This hollow shaft carries the motor, brake and encoder of a robot's elbow drive and turns the reducer's input at 5,000 rpm. Motor torque is 0.75 N m, three times that at peak.

Datum is the end face of the reducer's input: 35 mm across, with six M3 threads on a 29 mm circle. Behind it, in order:
- motor rotor, bore 40 mm, from 5 to 17 mm, bonded;
- ball bearing 20 × 32 × 7, from 26 to 33 mm;
- brake hub, bore 19.975 mm, from 33 to 43 mm, which must not slip at 1 N m;
- encoder with a clamp collar, bore 20 mm, from 53 to 58.5 mm.

A 16 mm pipe stands still inside the shaft. Bearing, hub and encoder are put on from the rear, in that order. We need 1,000 a year.

A 16 mm pipe inside and a 20 mm bearing outside leave little metal. A bore of 17.5 mm keeps 0.75 mm from the pipe and leaves a wall of about 1.2 mm. Torsion is no problem: only the brake's 1 N m passes through this thin part, 1,000/651 = 1.5 MPa. The wall has to bear press fits and a clamp, so I choose C45 steel.

Bearing and brake hub share one ground journal of 20.005 mm, 17 mm long. The hub is then 0.03 mm tight. The tail behind is 19.96 mm, so both slide over it freely before they grip, and the encoder clamps on it without a flat that would weaken the tube.

At the front a 3 mm recess centres the shaft on the reducer. The rotor seat is 39.95 mm, for adhesive, and a 43 mm collar sets the rotor's position. Six M3 screws pass lengthwise through this thick part. Their heads clear the 23 mm shoulder that locates the bearing.

The shaft is turned from bar, and only the journal is ground.

The model, in CadQuery:

```python
"""J3 rotor shaft. z = 0 is the seat of the reducer's flange; the end face of the reducer's input, the brief's datum, lies at z = -31.5, and the tail points to -z."""

import cadquery as cq

LEAD = 0.4  # lead-in chamfers and broken edges
BOND = 0.05
JOURNAL = 0.005
CLEAR = {2.5: 2.9, 3: 3.4, 4: 4.5, 5: 5.5}
IN_Z, IN_D, IN_PCD = -31.5, 35, 29
BORE = 40
BEARING = (20, 32, 7)
TAIL_BORE = 17.5
BRAKE_H = 14
PILOT = 3
HOUSING_END = 9
STACK_DROP, ROTOR_DROP, FLOOR_DROP = 6, 21, 26  # below the reducer's input end
ENCODER_H = 10
TAIL_PLAY = 0.04
BRAKE_HUB_L = 10


def rotor_shaft():
    """The bearing and the brake's hub slide over the tail and are pressed on one ground journal. The tail is round, for the encoder's clamp collar."""
    bore, _, width = BEARING
    face, collar = IN_Z, IN_Z - STACK_DROP + 1
    floor = face - FLOOR_DROP
    back = floor - HOUSING_END - BRAKE_H - ENCODER_H
    journal = floor - width - BRAKE_HUB_L
    low, shoulder, top = back + 1, face - ROTOR_DROP, face + PILOT

    tail_r = (bore - TAIL_PLAY) / 2
    journal_r = (bore + JOURNAL) / 2
    stop_r = (bore + 3) / 2
    rotor_r = (BORE - BOND) / 2
    collar_r = (BORE + 3) / 2
    pilot_r = IN_D / 2
    inner_r = TAIL_BORE / 2

    profile = [
        (inner_r + LEAD, low),
        (tail_r - LEAD, low),
        (tail_r, low + LEAD),
        (tail_r, journal - LEAD),
        (journal_r, journal),
        (journal_r, floor),
        (stop_r - LEAD, floor),
        (stop_r, floor + LEAD),
        (stop_r, shoulder),
        (rotor_r - LEAD, shoulder),
        (rotor_r, shoulder + LEAD),
        (rotor_r, collar),
        (collar_r - LEAD, collar),
        (collar_r, collar + LEAD),
        (collar_r, top - LEAD),
        (collar_r - LEAD, top),
        (pilot_r + LEAD, top),
        (pilot_r, top - LEAD),
        (pilot_r, face),
        (inner_r + LEAD, face),
        (inner_r, face - LEAD),
        (inner_r, low + LEAD),
    ]
    screws = (
        cq.Workplane("XY", origin=(0, 0, face))
        .polarArray(IN_PCD / 2, 0, 360, 6)
        .circle(CLEAR[3] / 2)
        .extrude(-ROTOR_DROP)
    )
    return (
        cq.Workplane("XZ")
        .polyline(profile)
        .close()
        .revolve(360, (0, 0, 0), (0, 1, 0))
        .cut(screws)
    )


result = rotor_shaft()
```
